This plate is the fixed guard of a double-edge razor: the skin rides on it, and it steers two doors. Take heights from its underside at the handle axis, x along the blade and y across.

- **Tube:** 6 mm shoulder at height 0, with a 5.2 mm spigot to be fixed in the plate.
- **Blade edges:** y = 10.8, height 4.0 at the middle setting. Leave 0.8 mm of gap there.
- **Support:** four bars, 1 mm thick, x = 2.4 to 14.2 on each side. They lean out 18 degrees to y = 9.2 at height 4.5, and move 0.3 mm either way.
- **Centre bar:** 1.9 mm thick, lower edge at height 2.3. Its legs, x = 15.2 to 17.1, slide through the plate.
- **Doors:** end walls at x = 19.7 to 20.5 with 0.8 mm inside bends; outer faces at y = 9.8 when shut. The plate must hold them there, and swing them out as they rise: they hinge at y = 8, height -1, and a tongue on each end wall, its top at y = 10.4 and height 0.3, comes up under the plate's corner.

The legs bring 0.3 N m. The head must fit 50 x 28 mm. Wet, soapy use; 200,000 a year.

One strip of C260 brass, 0.8 mm thick, can do all of this: it is blanked, pressed, trimmed and pierced. A 7.8 mm wide channel runs down the middle, because the centre bar hangs below the guard's crests. The long edges turn down into rounded bars, 25 mm over all, with 49 fine grooves coined across each.

The four slots are pierced after pressing. Their inner parts end 0.12 mm beyond the support's bars, which keeps the support from turning.

Each end has a notch 19.84 mm wide, leaving two corner fingers 0.12 mm outside the shut doors. The notch starts at x = 18.7, clear of the doors' inside bends. From it a 2.14 mm slot guides the centre bar's leg, again with 0.12 mm a side. At about 16 mm from the axis, 0.3 N m puts only 300 / 32 = 9 N on each leg. These edges decide how the doors close, so they are shaved after trimming.

The tube's hole is an octagon, 5.25 mm across flats. A round spigot staked into its corners can't turn.

The part in FreeCAD (millimetres):

```python
"""Guard plate. Its underside at the handle axis, the brief's height 0, is at z = -8.6 here."""

import FreeCAD as App
import Part
from FreeCAD import Vector
from math import cos, pi, radians, sin, tan

BLADE_W = 22.2
BLADE_T = 0.1
BLADE_SLOT_W = 2
BLADE_R, BLADE_Z = 28, -2.4
EDGE_ANGLE = BLADE_W / 2 / BLADE_R
EDGE_Y, EDGE_Z = BLADE_R * sin(EDGE_ANGLE), BLADE_Z - BLADE_T / 2 - BLADE_R * (1 - cos(EDGE_ANGLE))
PLAY = 0.1  # running clearance
FIT = 0.12  # clearance a side at the guard's shaved and punched guides, 0.11 once plated: for the door cams, the centre bar and the support
TRIM = 0.1  # allowance for each edge that is trimmed after pressing
GAP = 0.8  # from the blade's edge to the guard at setting 5
DOOR_L = 41
DOOR_Y = 9.8
DOOR_T = 0.8
DOOR_BEND = 0.8
GUARD_L, GUARD_Y, GUARD_T, GUARD_R, GUARD_SLOPE, SKIRT_Z = 41, 12.5, 0.8, 2.2, 13, -8.5
FLOOR_Z, FLOOR_Y, CREST_Y, GUARD_BEND = -7.8, 3.9, 5.6, 0.8  # channel for the centre bar
NOTCH_X, NOTCH_Y, NOTCH_R = DOOR_L / 2 - DOOR_T - DOOR_BEND - 0.2, DOOR_Y + FIT, 0.4  # clear of the doors' inner bends
SLOT_X, SLOT_Y, SLOT_R = (1.6, 15), (7.3, 10.6), (0.4, 1.2)
KEY_Y, KEY_R = 8.8, 0.2  # under the doors each slot is shorter, and keys the support
COMB_COUNT, COMB_PITCH, COMB_W, COMB_DEPTH, COMB_ANGLE = 49, 0.75, 0.35, 0.2, 42
GUIDE_X = 14.7  # end slots that guide the centre bar
SUPPORT_L = 28.4
BAR_T = BLADE_SLOT_W - PLAY
STAKE_PLAY = 0.05
TUBE_SPIGOT = 5.2


def polar(r, angle):
    return r * cos(radians(angle)), r * sin(radians(angle))


def rounded(corners):
    """A face from corners (u, v, radius)."""
    points = [Vector(u, v, 0) for u, v, _ in corners]
    bends = []
    for p, (_, _, r), before, after in zip(points, corners, points[-1:] + points[:-1], points[1:] + points[:1]):
        a, b = (before - p).normalize(), (after - p).normalize()
        half = a.getAngle(b) / 2
        middle = p + (a + b).normalize() * (r / sin(half) - r)
        bends.append((p + a * (r / tan(half)), middle, p + b * (r / tan(half)), r))
    edges = []
    for previous, (start, middle, end, r) in zip(bends[-1:] + bends[:-1], bends):
        edges.append(Part.LineSegment(previous[2], start).toShape())
        if r:
            edges.append(Part.Arc(start, middle, end).toShape())
    return Part.Face(Part.Wire(edges))


def strip(line, t):
    """The section of a bent sheet: corners (u, v, inside radius) of its left face, and its thickness."""
    points = [Vector(u, v, 0) for u, v, _ in line]
    normals = [(b - a).normalize().cross(Vector(0, 0, 1)) for a, b in zip(points, points[1:])]
    left, right = [], []
    for p, (u, v, r), m, n in zip(points, line, normals[:1] + normals, normals + normals[-1:]):
        q, outside = p + (m + n) * (t / (1 + m.dot(n))), m.cross(n).z < 0
        left.append((u, v, r and r + t * outside))
        right.append((q.x, q.y, r and r + t * (not outside)))
    return rounded(left + right[::-1])


def stake_hole(spigot):
    """An octagon; staking swages the round spigot into its corners, so that the joint carries torque."""
    return [(*polar((spigot + STAKE_PLAY) / 2 / cos(pi / 8), 45 * (k + 0.5)), 0) for k in range(8)]


def slope_z(y):
    """Level of the guard's sloping top."""
    return EDGE_Z - GAP / cos(radians(GUARD_SLOPE)) - (y - EDGE_Y) * tan(radians(GUARD_SLOPE))


def guard_line():
    half = [(FLOOR_Y, FLOOR_Z, GUARD_BEND), (CREST_Y, slope_z(CREST_Y), GUARD_BEND),
            (GUARD_Y, slope_z(GUARD_Y), GUARD_R - GUARD_T), (GUARD_Y, SKIRT_Z, 0)]
    return [(-y, z, r) for y, z, r in reversed(half)] + half


def guard_slots():
    """Four slots for the support's bars."""
    (x0, x1), (y0, y1), (r0, r1), key = SLOT_X, SLOT_Y, SLOT_R, SUPPORT_L / 2 + FIT
    slot = [(x0, y0, r0), (key, y0, KEY_R), (key, KEY_Y, KEY_R), (x1, KEY_Y, KEY_R), (x1, y1, r1), (x0, y1, r1)]
    return [[(i * x, j * y, r) for x, y, r in slot] for i in (1, -1) for j in (1, -1)]


def guard_notches():
    """At each end: room for the door legs between two fingers, and the centre bar's guide."""
    guide = BAR_T / 2 + FIT
    half = [(GUARD_L / 2 + 2 * TRIM, NOTCH_Y, 0), (NOTCH_X, NOTCH_Y, NOTCH_R), (NOTCH_X, guide, NOTCH_R), (GUIDE_X, guide, NOTCH_R)]
    notch = half + [(x, -y, r) for x, y, r in reversed(half)]
    return [[(end * x, end * y, r) for x, y, r in notch] for end in (1, -1)]


def guard_comb():
    """The fine grooves that are coined across both guard bars."""
    centre_z = slope_z(GUARD_Y) - GUARD_R * tan(radians(45 - GUARD_SLOPE / 2))
    y, z = polar(1, COMB_ANGLE)
    outward, along = Vector(0, y, z), Vector(0, -z, y)
    root = Vector(0, GUARD_Y - GUARD_R, centre_z) + outward * (GUARD_R - COMB_DEPTH) - along * (GUARD_R / 2)
    top = root + outward * (COMB_DEPTH * 1.5)
    side = Vector(COMB_W * 0.75, 0, 0)
    groove = Part.Face(Part.makePolygon([root, top + side, top - side, root])).extrude(along * GUARD_R)
    grooves = Part.makeCompound(
        [groove.translated(Vector((i - (COMB_COUNT - 1) / 2) * COMB_PITCH, 0, 0)) for i in range(COMB_COUNT)]
    )
    return Part.makeCompound([grooves, grooves.mirror(Vector(0, 0, 0), Vector(0, 1, 0))])


guard = strip(guard_line(), GUARD_T).extrude(Vector(0, 0, GUARD_L))
guard.Placement = App.Placement(Vector(-GUARD_L / 2, 0, 0), App.Rotation(Vector(1, 1, 1), 120))  # section in YZ
tube_hole = rounded(stake_hole(TUBE_SPIGOT)).extrude(Vector(0, 0, 2 * SKIRT_Z))
openings = Part.makeCompound(
    [rounded(cut).extrude(Vector(0, 0, 2 * SKIRT_Z)) for cut in guard_slots() + guard_notches()]
)

result = guard.cut(tube_hole).cut(openings).cut(guard_comb())
Part.show(result)
```
